Keeping a robot's claw level is the job of this rod, which runs above the forearm from a levelling plate to the wrist, 147 mm between M4 pivots. Take the rear pivot as datum, x forward, y left from the forearm's middle. The forearm's right side is at y = -7 beside the rear pivot and comes out to y = -9.3 at the wrist, and the wrist bracket's to y = -9.4.

The levelling plate lies on the right. It has a recess with its floor at y = -15.8, and in that an 8.6 mm hole, countersunk at 45 degrees to 11.4 mm, down to y = -19.1. The rear screw comes through the plate from the right, so its 5 mm high locknut is on the forearm's side and must clear the forearm, as must the screw's end at y = -8.3. The front screw comes from the right into a nut in the bracket. Claw and piece pull the rod with about 12 N. Needed: 300 a year, indoors.

Strength is easy at 12 N; the rear nut is the problem. It has to sink almost wholly into the rod, as the screw must stand two threads out of it and still pass the forearm, so its pocket is 4.75 mm deep in an eye 5.5 mm thick. That leaves only 0.75 mm to bear on the screw. A neck of 4 mm radius therefore stands out 3.3 mm, into the plate's hole, and makes the bore 4 mm long. A 45 degree cone at its root keeps material round the pocket's corner.

The front eye hangs on one side of the bracket. A boss out to y = -19.5 gives it a 9.5 mm bore, so the rod doesn't tilt on its screw.

The bar is 7.5 mm wide and lies between y = -15.5 and -10, with a shallow flute. PLA, printed flat and solid with the bosses up, and with support in the nut's pocket, whose roof would otherwise sag round the bore; both holes are reamed to 4.03 mm in one jig.

CAD program (FreeCAD, mm):

```python
"""Top rod."""

import math

import FreeCAD as App
import Part
from FreeCAD import Vector

FOREARM_LENGTH = 147
PIVOT_BORE = 4.03
LEAD_IN = 0.4
NUT_PLAY = 0.25  # across the flats of a pocket
NUT = {3: (5.5, 2.4, 4), 4: (7, 3.2, 5), 6: (10, 5.2, 7)}
TOP_ROD_Y = (-15.5, -10)
FLUTE = 0.6
TOP_ROD_W, TOP_EYE_R, TOP_BOSS_Y = 7.5, 6.2, -19.5
TOP_NUT_Y = TOP_ROD_Y[0] + 0.75
NECK_R, NECK_Y, NECK_ROOT = 4, TOP_ROD_Y[0] - 3.3, 1.6  # of the top rod's rear eye, inside the levelling plate

Y_AXIS = Vector(0, 1, 0)


def spot(radius, degrees, about=(0, 0)):
    """A point in the plane of x and z."""
    angle = math.radians(degrees)
    return Vector(about[0] + radius * math.cos(angle), 0, about[1] + radius * math.sin(angle))


def contour(circles):
    """The face that a taut band makes round circles (x, z, r), taken anticlockwise; r < 0 is a hollow."""
    spans = []
    for (ax, az, ar), (bx, bz, br) in zip(circles, circles[1:] + circles[:1]):
        out = math.degrees(math.atan2(bz - az, bx - ax) - math.acos((ar - br) / math.hypot(bx - ax, bz - az)))
        spans.append((spot(ar, out, (ax, az)), spot(br, out, (bx, bz)), out))
    edges = []
    for (x, z, r), (_, arrive, before), (leave, reach, after) in zip(circles, spans[-1:] + spans, spans):
        sweep = (after - before) % 360 if r > 0 else -((before - after) % 360)
        edges.append(Part.Arc(arrive, spot(r, before + sweep / 2, (x, z)), leave).toShape())
        edges.append(Part.LineSegment(leave, reach).toShape())
    return Part.Face(Part.Wire(edges))


def hexagon(flats):
    return Part.Face(Part.makePolygon([spot(flats / math.sqrt(3), 60 * k) for k in range(6)] + [spot(flats / math.sqrt(3), 0)]))


def pocket(d):
    return hexagon(NUT[d][0] + NUT_PLAY)


def across(face, y0, y1):
    """Extrudes an outline in x and z from y0 to y1."""
    return face.translated(Vector(0, y1, 0)).extrude(Vector(0, y0 - y1, 0))


def disc(r, y0, y1, at=(0, 0)):
    return Part.makeCylinder(r, y1 - y0, Vector(at[0], y0, at[1]), Y_AXIS)


def bore(at, y0, y1):
    """A pivot's bore from y0 to y1, with a lead-in at each mouth."""
    r = PIVOT_BORE / 2
    return disc(r, y0, y1, at).multiFuse([
        Part.makeCone(r + LEAD_IN, r, LEAD_IN, Vector(at[0], y0, at[1]), Y_AXIS),
        Part.makeCone(r, r + LEAD_IN, LEAD_IN, Vector(at[0], y1 - LEAD_IN, at[1]), Y_AXIS),
    ])


def rims(part):
    """The edges round a link's two sides: all that don't run straight across it."""
    return [e for e in part.Edges if e.BoundBox.YLength < 0.01]


def on_side(part, y):
    return [e for e in part.Edges if abs(e.CenterOfMass.y - y) < 0.01]


def rod_outline(length, eye, width):
    """Two eyes that blend into a bar."""
    blend = 12
    x, z = math.sqrt((eye + blend + 0.05) ** 2 - (width / 2 + blend) ** 2), width / 2 + blend
    return contour([(0, 0, eye), (x, -z, -blend), (length - x, -z, -blend), (length, 0, eye), (length - x, z, -blend), (x, z, -blend)])


def flute(length, width, y0, y1):
    return across(contour([(14, 0, width / 2 - 1.3), (length - 14, 0, width / 2 - 1.3)]), y0, y1)


def neck_root():
    """The cone that joins the top rod's neck to its eye, round the nut's pocket."""
    return Part.makeCone(NECK_R, NECK_R + NECK_ROOT, NECK_ROOT, Vector(0, TOP_ROD_Y[0] - NECK_ROOT, 0), Y_AXIS)


rod = across(rod_outline(FOREARM_LENGTH, TOP_EYE_R, TOP_ROD_W), *TOP_ROD_Y)
rod = rod.makeChamfer(LEAD_IN, rims(rod))
boss = disc(TOP_EYE_R - LEAD_IN - 0.1, TOP_BOSS_Y, TOP_ROD_Y[0], at=(FOREARM_LENGTH, 0))
neck = disc(NECK_R, NECK_Y, TOP_ROD_Y[0])
neck = neck.makeChamfer(LEAD_IN, on_side(neck, NECK_Y))
rod = rod.multiFuse([boss, neck, neck_root()]).removeSplitter()
rod = rod.cut(flute(FOREARM_LENGTH, TOP_ROD_W, TOP_ROD_Y[0], TOP_ROD_Y[0] + FLUTE))
rod = rod.cut(across(pocket(4), TOP_NUT_Y, TOP_ROD_Y[1]))  # the nut is sunk to pass the forearm
rod = rod.cut(bore((0, 0), NECK_Y, TOP_NUT_Y))
rod = rod.cut(bore((FOREARM_LENGTH, 0), TOP_BOSS_Y, TOP_ROD_Y[1]))

result = rod.removeSplitter()
Part.show(result)
```
